Rear half of an upper arm's cover. Datum: the shoulder's lift axis, along y (rearwards), with y = 0 where the swing axis crosses it; x sideways, z up.

- Frame threads, M4: x ±38, y -50, z -91; and x ±32, y -45, z -200. The front half covers them from outside, with inner faces at x ±47.6 and ±37.6, and ends at y = -36.2.
- A housing of 59 mm radius round the datum, behind y = -27, turns against the arm, which lifts toward +x by 90 degrees. Toward -x the housing is square: with the arm down, it reaches x = -57.5, with its lower corner near z = -53.
- A battery with its strap reaches y = -4.5 between z -60 and -128.
- The frame's shelf stands in the cover's floor, from z -230 to -224: a 58 mm disc round x 0, y -44; a 37 mm disc round x 7.4, y -28.1, under a motor; and a block over x ±30, y -58 to -28.
- A 16 mm rubber conduit leaves at (45, -4, -112), pointing to (76, 0, -427), and must not pull out. Its wires go inside.
- A bundle of leads, up to 8 mm, enters on the +x side near y -31, z -120, with its plugs already fitted.
- Facing rearwards and to -x at 45 degrees: a snap-in switch (15 mm hole, panel 0.8 to 2.5 mm) at z -158, and a 12 mm threaded socket, flat 5.5 mm from its axis, nut 14 mm across flats, at z -182.

Electronics need air. Ten a year.

So many openings at odd angles would need side cores in a mould. PA12 powder makes them all at once, with a 2.3 mm wall.

Tongues reach forward over the frame's threads and under the front half, so four screws hold both. A cut of 60.5 mm radius clears the turning housing by 1.5 mm. Toward -x the cut is square, down to z = -60.5, for the housing's corner.

The conduit sits in a 16.3 mm bore with a rib of 15.2 mm that bites into the rubber. A 22 mm boss gives it a full wall, and a slanted 12.5 mm passage leads the wires inside. The lead slot is 8 mm wide and open to the seam, so leads are laid in and plugs need not pass.

Switch and socket each get a flat 2 mm panel. The socket's hole is D-shaped and stops it from turning. It stands on a raised boss, where a spanner reaches the nut on this curved wall. Ten slots of 3 x 22 mm in two rows, high and low, let air rise through.

The model, in build123d:

```python
"""Rear shell."""

import math
from functools import cache
from build123d import *

ARM_Y = -44  # the upper arm hangs in front of the swing axis
UPPER_ARM = 290
TOE_IN = 25  # the elbow is turned toward the body
ELBOW_AHEAD = 14  # of the upper arm's centre line
M4_FREE = 4.5
MOTOR_D = 36
YOKE_R = 59
PLATE_Y = (-36, -28)
PLATE_W = 76
LEDGE = 12
SHELL_WALL = 2.3
UPPER_ROWS = [(LEDGE, 47, 2, -94, 2.2), (22, 48, 4, -97, 2.2), (45, 50, 6, -99, 2.3), (80, 51.5, 8, -100, 2.3), (115, 51, 7, -99, 2.3), (145, 49, 5, -96, 2.3),
              (170, 45.5, 2, -91, 2.2), (200, 41.5, -1, -85, 2.2), (217, 39.5, -2, -81, 2.2), (224, 38.5, -3, -79, 2.2), (228, 36, -5, -77, 2.2)]
SHELL_SCREWS = [(-91, -50, 38, 47.5, 51), (-200, -45, 32, 37.5, 41)]  # z, y, and x of frame, tongue and head
WEB_Y = -58
VENT_W = 3
VENT_PITCH = 7
VENT_L = 22
VENT_Z = (-78, -204)
SWITCH_Z, SWITCH_R, PANEL_T = -158, 47, 2
PORT_Z, PORT_R = -182, 47.5  # takes the muscle electrodes or the charger, never both
PORT_BOSS = (22, 8)  # lifts its nut clear of the shell, for a spanner
CONDUIT_D = 16
CONDUIT_CORNER = (76, 0, -427)
CONDUIT_ENDS = ((45, -4, -112), (87, 31, -50))
CONDUIT_BORE = 12.5  # passes the plugs
KNUCKLE_TOP = 60
KNUCKLE_FLANGE_R = 29
SHELF_T = 6
WORM_MODULE = 1.5
WORM_D = 18
WHEEL_TEETH = 30
WORM_X = -(WORM_D + WORM_MODULE * WHEEL_TEETH) / 2
X, Y, Z = Vector(1, 0, 0), Vector(0, 1, 0), Vector(0, 0, 1)
CUT, UP, SIDES = Mode.SUBTRACT, (Align.CENTER, Align.CENTER, Align.MIN), (-1, 1)


def at(x, y, z, way=Z, flat=None):
    """A place whose z points along way; a screw set there has its head on that side."""
    return Plane((x, y, z), x_dir=flat or (Y if abs(way.X) > 0.9 else X - way * way.X), z_dir=way).location


def polar(r, angle):
    return r * math.cos(math.radians(angle)), r * math.sin(math.radians(angle))


def oval(half_w, half_h, n, angle):
    """The point of a full oval that lies at this angle."""
    c, s = polar(1, angle)
    return polar((abs(c / half_w) ** n + abs(s / half_h) ** n) ** (-1 / n), angle)


ELBOW_IN_ARM = Pos(0, ARM_Y, -UPPER_ARM) * Rot(0, 0, -90 - TOE_IN) * Pos(ELBOW_AHEAD, 0, 0)
SHELF_Z = KNUCKLE_TOP - UPPER_ARM
PANEL = Vector(-1, 1, 0).normalized()  # switch and socket face rearwards and to -x
SWITCH, PORT = [at(PANEL.X * r, ARM_Y + PANEL.Y * r, z, PANEL) for r, z in ((SWITCH_R, SWITCH_Z), (PORT_R, PORT_Z))]
UPPER_GLAND = at(*CONDUIT_ENDS[0], (Vector(CONDUIT_CORNER) - CONDUIT_ENDS[0]).normalized())


def boss(d, length, *places):
    with Locations(*places):
        Cylinder(d / 2, length, align=UP)


def bore(d, depth, *places, above=0):
    """Holes that go down from these places, and start this far above them."""
    with Locations(*[place * Pos(0, 0, -depth) for place in places]):
        Cylinder(d / 2, depth + above, align=UP, mode=CUT)


def channel(d, *runs):
    """Straight holes, each from a start to an end."""
    ways = [(Vector(start), Vector(end) - Vector(start)) for start, end in runs]
    add([Solid.make_cylinder(d / 2, way.length, Plane(start, z_dir=way)) for start, way in ways], mode=CUT)


def block(x, y, z, mode=Mode.ADD):
    with Locations((sum(x) / 2, sum(y) / 2, sum(z) / 2)):
        Box(abs(x[1] - x[0]), abs(y[1] - y[0]), abs(z[1] - z[0]), mode=mode)


def slot(start, end, width):
    with BuildSketch() as sketch:
        SlotCenterPoint(tuple((a + b) / 2 for a, b in zip(start, end)), end, width)
    return sketch.sketch


def d_section(d, flat):
    with BuildSketch() as sketch:
        Circle(d / 2)
        with Locations((flat + d / 2, 0)):
            Rectangle(d, d, mode=CUT)
    return sketch.sketch


def even(rows, count):
    """Rows at even steps, on curves that pass through the given ones and never overshoot them."""
    steps = [math.hypot(b[0] - a[0], max(abs(v - u) for u, v in zip(a[1:5], b[1:5]))) for a, b in zip(rows, rows[1:])]
    rates = [[(v - u) / h for u, v in zip(a, b)] for a, b, h in zip(rows, rows[1:], steps)]
    slopes = [rates[0], *([2 * p * q / (p + q) if p * q > 0 else 0 for p, q in zip(a, b)] for a, b in zip(rates, rates[1:])), rates[-1]]
    for i in range(count):
        s, k = i * sum(steps) / (count - 1), 0
        while k < len(steps) - 1 and s > steps[k]:
            s, k = s - steps[k], k + 1
        t, h = s / steps[k], steps[k]
        yield [(1 + 2 * t) * (1 - t) ** 2 * a + t * (1 - t) ** 2 * h * p + t * t * (3 - 2 * t) * b + t * t * (t - 1) * h * q for a, b, p, q in zip(rows[k], rows[k + 1], slopes[k], slopes[k + 1])]


def body(rows, wall=0, plane=Plane.XY, count=16):
    """A smooth solid along x through rows of (x, y0, y1, z0, z1, fullness); with wall, the room inside it."""
    wires = []
    for x, y0, y1, z0, z1, n in even(rows, count):
        unit = [oval(1, 1, n, a - 100) for a in range(0, 360, 15)]
        points = [plane.from_local_coords((x, (y0 + y1) / 2 + u * ((y1 - y0) / 2 - wall), (z0 + z1) / 2 + v * ((z1 - z0) / 2 - wall))) for u, v in unit]
        wires.append(Wire([Edge.make_spline(points, periodic=True, parameters=list(range(len(points) + 1)))]))
    return Solid.make_loft(wires)


def opened(rows, start=1, end=1):
    """The same rows with their ends moved outward, for a room that runs past an open end."""
    return [(rows[0][0] - start, *rows[0][1:]), *rows[1:-1], (rows[-1][0] + end, *rows[-1][1:])]


DOWN_THE_ARM = Plane((0, 0, 0), x_dir=-Z, z_dir=-Y)


@cache
def upper_arm(wall=0):
    rows = [(depth, -w, w, -rear, -front, n) for depth, w, rear, front, n in UPPER_ROWS]
    return body(opened(rows, -4, -SHELL_WALL) if wall else rows, wall, DOWN_THE_ARM, 24)


def shell_floor():
    """The opening in which the frame's shelf stands."""
    bore(2 * KNUCKLE_FLANGE_R + 0.6, SHELF_T + 1, at(0, ARM_Y, SHELF_Z + SHELF_T + 1))
    bore(MOTOR_D + 1.6, SHELF_T + 1, ELBOW_IN_ARM * at(WORM_X, 0, KNUCKLE_TOP + SHELF_T + 1))
    block((-30.3, 30.3), (WEB_Y - 0.3, PLATE_Y[1] + 0.3), (SHELF_Z, SHELF_Z + SHELF_T + 1), CUT)


def conduit_seat(gland, depth, above):
    """A socket for the conduit, with a rib that bites into it"""
    bore(CONDUIT_D + 0.3, 4, gland, above=above)
    bore(CONDUIT_D - 0.8, depth, gland)
    bore(CONDUIT_D + 0.3, depth - 5.5, gland * Pos(0, 0, -5.5))


LOOM_ENTRY = ((-25, -113), (-37, -127))  # y, z of a slot that is open to the shells' seam
GLAND_ENTRY = ((UPPER_GLAND * Pos(0, 0, -9)).position, Vector(31, -14, -90))  # from the conduit's seat into the shell
PORT_THREAD = 12  # thread, pitch 1 mm
PORT_FLAT = 5.5  # flat on the thread, from the axis: it keeps the socket from turning
PORT_FLANGE = 15  # flange diameter
SWITCH_HOLE = 15  # hole in the panel
SWITCH_BEZEL = 18  # bezel's diameter

with BuildPart() as shell:
    add(upper_arm())
    with Locations(UPPER_GLAND * Pos(0, 0, -17) * Rot(180, 0, 0)):
        Cone(11, 4, 16, align=UP)
    boss(*PORT_BOSS, PORT * Rot(180, 0, 0))
    add(upper_arm(SHELL_WALL), mode=CUT)
    boss(22, 17, UPPER_GLAND * Pos(0, 0, -17))  # a full wall round the conduit, inside the shell too
    bore(PORT_FLANGE + 2, PORT_BOSS[1], PORT * Pos(0, 0, -PANEL_T))
    extrude(PORT * d_section(PORT_THREAD + 0.2, PORT_FLAT + 0.1), -PANEL_T, dir=PANEL, mode=CUT)  # panel hole of a GX12 socket
    boss(SWITCH_BEZEL + 6, PANEL_T, SWITCH * Pos(0, 0, -PANEL_T))
    bore(SWITCH_BEZEL + 2, 0, SWITCH, above=5)
    bore(SWITCH_BEZEL + 2, 4, SWITCH * Pos(0, 0, -PANEL_T))
    bore(SWITCH_HOLE + 0.1, 3, SWITCH)
    block((-60, 60), (-110, PLATE_Y[0]), (0, -UPPER_ARM), CUT)
    for side in SIDES:
        for z, y, face, tongue, head in SHELL_SCREWS:
            block((side * (face + 0.1), side * tongue), (y - 5, PLATE_Y[1] - 1), (z - 5, z + 5))
            block((side * (tongue - 1), side * (head - 2)), (PLATE_Y[0], PLATE_Y[1] - 1), (z - 5, z + 5))
            bore(M4_FREE, tongue - face, at(side * tongue, y, z, X * side))
    bore(2 * YOKE_R + 3, 60, at(0, PLATE_Y[0] - 1, 0, -Y))
    block((-60, 0), (PLATE_Y[0] - 1, 20), (-YOKE_R - 1.5, 0), CUT)
    conduit_seat(UPPER_GLAND, 13, 20)
    channel(CONDUIT_BORE, GLAND_ENTRY)
    extrude(Plane.YZ.offset(PLATE_W / 2) * slot(*LOOM_ENTRY, 8), 16, dir=X, mode=CUT)
    with BuildSketch(Plane.XZ.offset(-12)):
        with Locations(*[(0, z) for z in VENT_Z]):
            with GridLocations(VENT_PITCH, 1, 5, 1):
                SlotOverall(VENT_L, VENT_W, rotation=90)
    extrude(amount=24, mode=CUT)
    shell_floor()

result = shell.part
```
